- Coloured panel on top of a robotic mower's floating shell, ahead of the control console. The buyer wants it bright red, and may want another colour later.
- Datum: ground under the rear axle; x right, y forward, z up, in mm.
- A trim panel, also in red ASA, borders it in front and at both ends. The seam runs through (0, 340, 244), (±100, 322, 245), (±126, 306, 247) and (±144, 266, 252), and the end seams run from about (±136, 229) in to (±95, 188).
- The console stands behind it and between its ends, with its front at y 254 and its sides at about x ±83. The shell moves 6 each way against it.
- The carrier below has four seats for 4.2 thread-forming screws from below, at about (±35, 288) and (±119, 248), near z 240.
- No load but a hand's touch. Full sun and rain.
- 20,000 a year.

The trim is red too, so today's colour alone would let both be one moulding. The later colour decides that this is a piece of its own, as it can then change without the trim. It is moulded in red ASA, which keeps its colour in the sun, and a change of colour needs only other granules, no paint and no new tool.

The panel is a 3 mm crescent that follows the seam with a gap of 0.5, and about 0.35 to 0.5 square across the seams at its ends. Its rear edge turns down toward the console at y 268. That leaves 14 to the console's front in the middle, or 8 after the shell's 6 of float. At the console's front corners and sides it is about 11.5, so 5.5 remain at the closest.

Four bosses hang from the underside and take the screws from below, so the visible face stays closed. They draw in the same direction as the turned-down edge, so an open-and-shut mould does without slides.

Inside the front seam the surface falls to the foot of a shallow bevel, 12 mm in and up to 0.8 deep, which fades out toward the ends.

CAD program (build123d, mm):

```python
"""Red cover."""

import functools
import math
from bisect import bisect
from itertools import accumulate
from build123d import *

STEP = None
SKIN_WALL = 3.0
LOFT_RUN = 5
AT_COVER_END = 350
AT_TAIL = 880
STATIONS = [*range(0, 200, 20), *range(200, 320, 10), *range(320, 550, 5), *range(550, 620, 10), *range(620, 700, 20), *range(700, AT_TAIL + 1, 10)]
SKIRT_LINES = {
    "hem": (0, [(0, 0, 451, 51), (80, 80, 444, 51), (160, 159, 425, 51), (215, 211, 402, 51), (255, 238, 370, 51), (310, 247, 312, 51), (380, 250, 215, 51), (450, 250, 110, 51), (530, 249, 48, 51), STEP,
                (580, 248, 20, 57), (640, 245, -10, 83), (700, 239, -50, 121), (760, 231, -82, 146), (810, 225, -99, 158)]),
    "belt": (4, [(0, 0, 450, 84), (80, 80, 443, 84), (160, 158, 424, 84), (215, 210, 401, 85), (255, 237, 369, 87), (310, 246, 315, 90), (380, 248, 228, 94), (440, 248, 145, 99), STEP,
                 (470, 246, 117, 116), (500, 243, 103, 150), (530, 239, 88, 178), (580, 235, 53, 208), (640, 232, -2, 224), (700, 229, -56, 214), (760, 225, -91, 189), (810, 222, -105, 166)]),
    "belt root": (4, [(0, 0, 449, 94), (80, 80, 442, 94), (160, 157, 423, 94), (215, 209, 400, 95), (255, 236, 368, 96), (310, 242, 315, 97), (380, 239, 234, 102), (440, 234, 158, 107), STEP,
                      (470, 231, 131, 122), (500, 228, 116, 153), (530, 230, 95, 179), (580, 229, 56, 212), (640, 223, -2, 229), (700, 218, -59, 220), (760, 210, -96, 196), (810, 205, -113, 172)]),
    "pad rim": (4, [(0, 0, 448, 104), (80, 80, 441, 105), (160, 156, 422, 107), (215, 208, 399, 110), (250, 232, 372, 114), STEP, (280, 237, 343, 128), (310, 235, 320, 152), STEP,
                    (340, 235, 280, 158), (380, 233, 235, 162), (440, 229, 176, 167), (500, 225, 124, 172), STEP, (530, 226, 99, 181), (580, 223, 58, 215), (640, 215, -2, 233), (700, 207, -61, 225), (760, 196, -98, 205), (810, 188, -120, 175)]),
    "pad root": (4, [(0, 0, 444, 111), (80, 79, 437, 112), (160, 154, 418, 114), (215, 205, 396, 117), (250, 227, 372, 121), STEP, (280, 231, 346, 135), (310, 231, 322, 158), STEP,
                     (340, 231, 280, 165), (380, 229, 235, 169), (440, 225, 176, 174), (500, 221, 124, 179), STEP, (530, 222, 101, 184), (580, 217, 60, 218), (640, 206, -2, 237), (700, 195, -62, 230), (760, 180, -99, 214), (810, 170, -127, 179)]),
    "shoulder": (3, [(0, 0, 437, 158), (80, 78, 430, 158), (160, 152, 411, 159), (215, 201, 390, 160), (255, 223, 363, 162), (310, 229, 322, 165), (380, 227, 235, 175), (440, 223, 176, 180), (500, 219, 124, 185), STEP,
                     (530, 219, 101, 187), (580, 211, 61, 220), (640, 197, -2, 241), (700, 182, -63, 237), (760, 164, -100, 223), (810, 152, -134, 182)]),
}
HOOD_LINES = {
    "hood seam": (0, [(0, 0, 435, 162), (80, 77, 428, 162), (160, 150, 409, 163), (215, 198, 388, 164), (255, 220, 362, 166), (310, 226, 322, 169), (380, 224, 235, 179), (440, 220, 176, 184), (500, 216, 124, 189), (520, 215, 108, 190), STEP,
                      (530, 215, 101, 193), (580, 205, 62, 222), (640, 188, -2, 244), (700, 168, -63, 243), (750, 149, -97, 235), STEP, (770, 144, -109, 225), (810, 134, -141, 184)]),
    "lip": (6, [(0, 0, 434, 179), (80, 76, 427, 179), (160, 149, 408, 180), (215, 196, 386, 181), (255, 218, 361, 182), (310, 224, 321, 184), (380, 222, 235, 191), (440, 218, 176, 195), (500, 213, 126, 199), STEP,
                (530, 207, 104, 204), (580, 181, 72, 235), (640, 156, 4, 249), (700, 143, -62, 247), (750, 134, -101, 236), STEP, (770, 131, -115, 223), (810, 122, -144, 185)]),
    "crown": (0, [(0, 0, 408, 212), (80, 70, 402, 212), (160, 137, 385, 213), (215, 177, 365, 215), (255, 197, 344, 217), (310, 203, 309, 221), (380, 202, 228, 227), (440, 197, 172, 230), (500, 190, 122, 231),
                  (530, 185, 102, 233), (580, 165, 66, 247), (640, 145, 2, 252), (700, 131, -62, 249), (750, 121, -104, 236), STEP, (770, 118, -119, 222), (810, 108, -147, 187)]),
    "hood top": (5, [(0, 0, 366, 232), (80, 62, 360, 232), (160, 117, 345, 233), (215, 148, 327, 235), (255, 164, 306, 238), (310, 170, 282, 241), (380, 169, 222, 247), (440, 165, 170, 251), (500, 160, 120, 253),
                     (530, 157, 98, 254), (580, 147, 60, 255), (640, 133, 0, 255), (700, 118, -64, 252), (750, 108, -107, 236), STEP, (770, 104, -122, 221), (810, 94, -150, 188)]),
}
TOP_LINES = {
    "top seam": (0, [(0, 0, 357, 235), (80, 60, 352, 235), (160, 111, 337, 236), (215, 140, 319, 238), (255, 154, 300, 241), (310, 159, 276, 244), (380, 158, 246, 247), (420, 155, 196, 251), STEP,
                     (450, 145, 170, 254), (500, 139, 120, 255), (580, 130, 58, 256), (640, 118, 0, 256), (700, 102, -66, 253), (740, 92, -100, 242), (760, 86, -115, 229), (790, 76, -139, 206), (810, 70, -153, 191), STEP, (811, 69, -153.3, 191), (840, 40, -156.6, 192), (880, 0, -158, 193)]),
    "rail edge": (3, [(0, 0, 350, 241), (80, 57, 345, 241), (160, 106, 331, 242), (215, 134, 314, 244), (255, 148, 296, 247), (310, 153, 272, 250), (380, 147, 226, 253), (420, 143, 190, 256), STEP,
                      (450, 133, 166, 261), (500, 129, 118, 262), (580, 119, 56, 263), (640, 107, 0, 263), (700, 94, -60, 261), (760, 82, -98, 258), (790, 64, -117, 253), (820, 42, -123, 251), (880, 0, -124, 251)]),
    "cover seam": (0, [(0, 0, 340, 244), (80, 54, 335, 244), (160, 100, 322, 245), (215, 126, 306, 247), (255, 139, 289, 250), (310, 144, 266, 252), (380, 130, 200, 257), (420, 127, 172, 260), STEP,
                       (450, 124, 150, 262), (500, 120, 108, 263), STEP, (550, 103, 68, 264), (640, 97, 0, 264), (700, 86, -58, 262), (760, 76, -94, 260), (790, 60, -111, 255), (820, 40, -117, 253), (880, 0, -118, 253)]),
    "ridge": (4, [(0, 0, 276, 257), (80, 36, 274, 257), (160, 70, 269, 257), (215, 92, 262, 257), (255, 105, 250, 257), (310, 111, 230, 258), (380, 114, 181, 260), (420, 114, 160, 261), STEP,
                  (450, 113, 142, 262), (500, 111, 106, 263), STEP, (550, 92, 66, 264), (640, 87, 0, 264), (700, 78, -56, 262), (760, 69, -89, 259), (790, 55, -104, 255), (820, 38, -110, 253), (880, 0, -111, 253)]),
    "opening": (0, [(0, 0, 268, 238), (80, 33, 266, 238), (160, 63, 261, 238), (215, 82, 254, 239), (255, 92, 242, 240), (310, 95, 218, 242), (380, 94, 165, 245), (420, 94, 148, 246), STEP,
                    (450, 93, 134, 247), (500, 91, 108, 248), STEP, (550, 75, 66, 249), (640, 71, 0, 249), (700, 65, -52, 248), (760, 59, -82, 247), (790, 49, -94, 245), (820, 35, -98, 244), (880, 0, -100, 244)]),
}
SCOOP = [(0, 0.1, 0), (310, 0.1, 0), (330, 0.12, 1), (372, 0.6, 4), (400, 0.68, 4), (460, 0.74, 2), (520, 0.76, 0), (AT_TAIL, 0.5, 0)]
SCOOP_BEVEL = 14
TAIL_END = 190
TAIL_STATIONS = [*range(0, 75, 15), *range(75, 100, 5), *range(100, TAIL_END + 1, 9)]
TAIL_LINES = {
    "hem": (0, [(0, 0, -174, 68), (40, 40, -173, 68), (80, 82, -171, 68), STEP, (100, 96, -164, 68), (130, 128, -158, 68), (160, 147, -145, 68), (TAIL_END, 151, -122, 70)]),
    "knee": (6, [(0, 0, -174, 88), (40, 40, -173, 88), (80, 82, -171, 88), STEP, (100, 96, -164, 88), (130, 128, -158, 88), (160, 148, -145, 88), (TAIL_END, 152, -122, 88)]),
    "waist": (8, [(0, 0, -162, 126), (40, 40, -161, 126), (80, 86, -158, 126), STEP, (100, 100, -155, 126), (130, 130, -150, 126), (160, 149, -139, 126), (TAIL_END, 153, -120, 126)]),
    "bulge": (6, [(0, 0, -173, 146), (40, 40, -172, 146), (80, 82, -169, 146), (100, 102, -166, 146), (130, 130, -160, 147), (160, 151, -144, 152), (TAIL_END, 157, -116, 152)]),
    "brow": (6, [(0, 0, -167, 160), (40, 40, -166, 160), (80, 80, -163, 160), (100, 100, -160, 160), (130, 128, -154, 161), (160, 149, -140, 165), (TAIL_END, 157, -113, 164)]),
    "top": (0, [(0, 0, -158, 192), (40, 40, -157, 191), (80, 76, -153, 189), (100, 98, -150, 187), (130, 126, -144, 184), (160, 147, -134, 181), (TAIL_END, 156, -111, 178)]),
}


def fair(keys, closed_at=None):
    """The smooth line through the keys, mirrored to negative stations, as a function of the station."""
    flip = lambda k, about=0: k and (2 * about - k[0], -k[1], *k[2:])
    beyond = [flip(k, closed_at) for k in keys[-2::-1]] if keys[-1][0] == closed_at else []
    keys = [flip(k) for k in keys[:0:-1]] + keys + beyond
    at, points, slopes = [], [], []
    for end, start in zip([i for i, k in enumerate(keys) if not k] + [len(keys)], [0] + [i + 1 for i, k in enumerate(keys) if not k]):
        t, p = [k[0] for k in keys[start:end]], [Vector(k[1:]) for k in keys[start:end]]
        h = [b - a for a, b in zip(t, t[1:])]
        d = [(b - a) / step for a, b, step in zip(p, p[1:], h)]
        m = d + d[-1:]
        for _ in range(14):
            m[0], m[-1] = (d[0] * 3 - m[1]) / 2, (d[-1] * 3 - m[-2]) / 2
            for i in range(1, len(h)):
                m[i] = ((d[i - 1] * 3 - m[i - 1]) * h[i] + (d[i] * 3 - m[i + 1]) * h[i - 1]) / (2 * (h[i - 1] + h[i]))
        at, points, slopes = at + t, points + p, slopes + m

    @functools.cache
    def point(station):
        i = min(max(bisect(at, abs(station)) - 1, 0), len(at) - 2)
        h = at[i + 1] - at[i]
        u = (abs(station) - at[i]) / h
        p = points[i] * ((1 + 2 * u) * (1 - u) ** 2) + slopes[i] * (h * u * (1 - u) ** 2) + points[i + 1] * (u * u * (3 - 2 * u)) + slopes[i + 1] * (h * u * u * (u - 1))
        return Vector(p.X * math.copysign(1, station), p.Y, p.Z)
    return point


def eased(table, station, column):
    """A table's value at a station, averaged over its neighbours so that it has no kinks."""
    def straight(t):
        i = min(max(bisect([row[0] for row in table], t) - 1, 0), len(table) - 2)
        a, b = table[i], table[i + 1]
        return a[column] + (b[column] - a[column]) * (t - a[0]) / (b[0] - a[0])
    return sum(straight(abs(station) + k) for k in range(-6, 7)) / 13


@functools.cache
def skin(tail=False):
    """All character lines from the hem upward: {name: (blend, line)}. The hood's crown is split along the scoop."""
    if tail:
        return {name: (blend, fair(keys)) for name, (blend, keys) in TAIL_LINES.items()}
    lines = {name: (blend, fair(keys, AT_TAIL)) for name, (blend, keys) in {**SKIRT_LINES, **HOOD_LINES, **TOP_LINES}.items()}
    low, crown, high = (lines[name][1] for name in ("lip", "crown", "hood top"))

    def flank(t, k):
        a, m, b = low(t), crown(t), high(t)
        top = eased(SCOOP, t, 1)
        foot = min(eased(SCOOP, abs(t) - SCOOP_BEVEL, 1), top + 0.02)
        foot, top = 0.9 * foot + 0.02, 0.9 * top + 0.12
        arc = lambda u, v: a * ((1 - u) * (1 - v)) + m * (u * (1 - v) + v * (1 - u)) + b * (u * v)
        inward = (b - a).cross(crown(t + 1) - crown(t - 1)).normalized() * -eased(SCOOP, t, 2)
        return [arc(0, foot) + inward * 0.5, arc(foot, foot) + inward, arc(top, top), arc(top, 1)][k]
    split = {name: (blend, functools.partial(flank, k=k)) for k, (name, blend) in enumerate([("lower flank", 40), ("scoop root", 3), ("scoop edge", 3), ("upper flank", 40)])}
    return {key: value for name, line in lines.items() for key, value in (split if name == "crown" else {name: line}).items()}


@functools.cache
def cage(station, first, last, gaps=(0, 0), tail=False, wall=SKIN_WALL):
    """The corners of the skin's section between two lines: outside, inside, and the blend of each."""
    names = list(skin(tail))
    blends, lines = zip(*[skin(tail)[name] for name in names[names.index(first):names.index(last) + 1]])
    outer = [line(station) for line in lines]
    along = [(line(station + 4) - line(station - 4)) * (1 if tail else -1) for line in lines]
    normals = [[along[j].cross(outer[i + 1] - outer[i]).normalized() for i in (j - 1, j) if 0 <= i < len(outer) - 1] for j in range(len(outer))]
    inner = [p - (n[0] + n[-1]) * (wall / (1 + n[0].dot(n[-1]))) for p, n in zip(outer, normals)]
    for end, beside, gap in ((0, 1, gaps[0]), (-1, -2, gaps[1])):
        shift = (outer[beside] - outer[end]).normalized() * gap
        outer[end], inner[end] = outer[end] + shift, inner[end] + shift * (6 if tail else 1)
    return outer, inner, [0, *blends[1:-1], 0]


def strips(corners, guide, blends):
    """A section as (corner number, control points): straights, and an arc at each blended corner."""
    out, start = [], corners[0]
    room = [0.9 / math.hypot(0.9 * (b - a).length, p + q) for a, b, p, q in zip(guide, guide[1:], blends, blends[1:])]
    for j in range(1, len(corners)):
        before = corners[j] + (corners[j - 1] - corners[j]) * (blends[j] * room[j - 1])
        out.append((j, [start, before]))
        start = before
        if blends[j]:
            start = corners[j] + (corners[j + 1] - corners[j]) * (blends[j] * room[j])
            out.append((j, [before, corners[j], start]))
    return out


def edge(points):
    return Edge.make_bezier(*points) if len(points) == 3 else Edge.make_line(*points)


def panel(*spans, gaps=(0, 0), ends=(0, 0), rake=0, tail=False):
    """A piece of the skin with its wall. Each span (from station, to station, lowest line, highest line) is lofted through its sections.
    rake drafts the steps between spans."""
    names, faces, open_ends = list(skin(tail)), [], []
    first, last = min((s[2] for s in spans), key=names.index), max((s[3] for s in spans), key=names.index)
    marks = sorted({side * t for t in (TAIL_STATIONS if tail else STATIONS) for side in (1, -1)} | {2 * AT_TAIL - t for t in STATIONS})
    for span in spans:
        low, high = (names.index(name) - names.index(first) for name in span[2:])
        sections, stations = [], [t for t in marks if span[0] <= t <= span[1]]
        for t in stations:
            t += ends[0] * (t == spans[0][0]) - ends[1] * (t == spans[-1][1])
            outer, inner, blends = cage(t if t <= AT_TAIL else t - 2 * AT_TAIL, first, last, gaps, tail)
            if rake and t in [s[1] for s in spans[:-1]]:
                inner = cage(t + math.copysign(rake, t), first, last, gaps, tail)[1]
            sections.append([[p for j, p in strips(side, outer, blends) if low < j <= high] for side in (outer, inner)])
        wires = [Wire([*map(edge, out), edge([out[-1][-1], inn[-1][-1]]), *(edge(p[::-1]) for p in inn[::-1]), edge([inn[0][0], out[0][0]])]) for out, inn in sections]
        cuts = [0, *(k for k, t in enumerate(stations) if 1 < k < len(wires) - 2 and min(abs(t), 2 * AT_TAIL - t) in (TAIL_STATIONS if tail else STATIONS)[::LOFT_RUN]), len(wires) - 1]
        faces += [face for a, b in zip(cuts, cuts[1:]) for face in Shell.make_loft(wires[a:b + 1]).faces()]
        open_ends += [pair for section in (sections[0], sections[-1]) for pair in zip(*section)]
    shared = lambda p: sum((p[0] - q[0]).length + (p[-1] - q[-1]).length < 1e-6 for q, _ in open_ends) > 1
    faces += [Face.make_surface_from_curves(edge(out), edge(inn)) for out, inn in open_ends if not shared(out)]
    return Solid(Shell(faces)).fix()


def on_skin(station, line, along=0, tail=False):
    """The middle of the wall and the outward normal, so far up the section from a character line."""
    names = list(skin(tail))
    first, last = ("hem", "top") if tail else ("top seam", "opening") if line in TOP_LINES else ("hem", "top seam")
    outer, inner, blends = cage(station, first, last, tail=tail)
    trace = lambda side: [p[0] * (1 - u) ** 2 + (p[1] if len(p) == 3 else (p[0] + p[1]) / 2) * (2 * u * (1 - u)) + p[-1] * u * u for _, p in strips(side, outer, blends) for u in (k / 16 for k in range(16))]
    out, inn = trace(outer), trace(inner)
    run = [0, *accumulate((b - a).length for a, b in zip(out, out[1:]))]
    corner = outer[names.index(line) - names.index(first)]
    goal = run[min(range(len(out)), key=lambda k: (out[k] - corner).length)] + along
    k = min(max(bisect(run, goal) - 1, 0), len(out) - 2)
    point, up = out[k] + (out[k + 1] - out[k]) * ((goal - run[k]) / (run[k + 1] - run[k])), out[k + 1] - out[k]
    round_about = skin(tail)[line][1](station + 4) - skin(tail)[line][1](station - 4)
    normal = up.cross(round_about).normalized() * (-1 if tail else 1)
    return point - normal * (SKIN_WALL / 2), normal


DRAFT = 1.0
BIG_PILOT = 3.3
BIG_BOSS = 8.4
CARRIER_TOP = 218
BOSS_LONG = 14
SHELL_BOSSES = {"Hood": [(200, "hood top", -8), (430, "hood top", -4), (560, "hood top", 0), (720, "hood top", 0)], "Frame": [(470, "ridge", -5), (620, "ridge", -5), (745, "ridge", -6)],
                "Trim": [(130, "rail edge", 3), (365, "cover seam", 5)], "Cover": [(70, "ridge", -14), (290, "ridge", -14)], "Tab": [(45, "hood top", -3)], "Side": [(700, "shoulder", 0)]}
COVER_BEVEL = 12
COVER_BEVEL_END = 320
SIDES = (1, -1)
CUT = Mode.SUBTRACT


def turned(profile, at=(0, 0)):
    """A profile (r, z) revolved about a vertical axis; (r, z, None) is the middle of an arc, and (r, z, radius) a round corner."""
    points, edges = [Vector(p[0], 0, p[1]) for p in profile], []
    for k, p in enumerate(profile):
        a, b = points[k - 1], points[k]
        if None in p:
            edges.append(Edge.make_three_point_arc(a, b, points[(k + 1) % len(points)]))
        elif None not in profile[k - 1]:
            edges.append(Edge.make_line(a, b))
    section = Face(Wire(edges))
    for point, radius in ((point, p[2]) for point, p in zip(points, profile) if p[2:] and p[2]):
        section = section.fillet_2d(radius, section.vertices().sort_by_distance(point)[:1])
    return Pos(*at) * Solid.revolve(section, 360, Axis.Z)


def peg(d, root, tip, at=(0, 0), draft=DRAFT, radius=0):
    """A round boss or core that is d across at its tip, whose edge may have a radius, and widens toward its root."""
    return turned([(0, root), (d / 2 + abs(tip - root) * math.tan(math.radians(draft)), root), (d / 2, tip, radius), (0, tip)], at)


def pilot(d, mouth, floor, at=(0, 0)):
    """A cored hole for a thread-forming screw, with a lead-in and 0.6 degrees of draft."""
    way, r = math.copysign(0.4, floor - mouth), d / 2 + 0.06
    return turned([(0, mouth - way), (r + 0.4, mouth - way), (r + 0.4, mouth), (r, mouth + way), (r - abs(floor - mouth) * 0.0105, floor), (0, floor)], at)


@functools.cache
def boss_spots(piece, sides=SIDES):
    """Where a panel's bosses meet it: (middle of the wall, normal, height of the boss's foot)."""
    spots = [on_skin(side * t, line, along) for t, line, along in SHELL_BOSSES[piece] for side in sides]
    return [(p, n, round(p.Z - BOSS_LONG) if p.Z - BOSS_LONG > CARRIER_TOP + 4 else CARRIER_TOP) for p, n in spots]


def add_bosses(spots):
    """Screw bosses that hang from a panel, their tops buried in its wall."""
    under = lambda solid, point, normal: solid.split(Plane(point, z_dir=normal), Keep.BOTTOM)
    add([under(peg(BIG_BOSS - 0.6, p.Z + 12, foot, (p.X, p.Y), 0.55), p, n) for p, n, foot in spots])
    add([pilot(BIG_PILOT, foot, max(p.Z - (0.5 + 1.6 * math.hypot(n.X, n.Y)) / n.Z, foot + 10.6), (p.X, p.Y)) for p, n, foot in spots], mode=CUT)


def cover_bevel():
    """The cover falls from its seam to the foot of a bevel, which fades out at the rear."""
    sections = []
    for station in range(-COVER_BEVEL_END, COVER_BEVEL_END + 1, 10):
        deep = min(0.8, (COVER_BEVEL_END - abs(station)) / 25 - 0.2)
        spots = [(on_skin(station, "cover seam", COVER_BEVEL + along), lift) for along, lift in ((-9, 0.4), (0, -deep), (2.5, 0.4), (0, 2))]
        sections.append(Wire.make_polygon([wall + normal * (SKIN_WALL / 2 + lift) for (wall, normal), lift in spots]))
    return Solid.make_loft(sections, ruled=True)


with BuildPart() as cover:
    add(panel((-AT_COVER_END, AT_COVER_END, "cover seam", "opening"), gaps=(0.5, 0), ends=(0.7, 0.7)))
    add(cover_bevel(), mode=CUT)
    add_bosses(boss_spots("Cover"))

result = cover.part
```
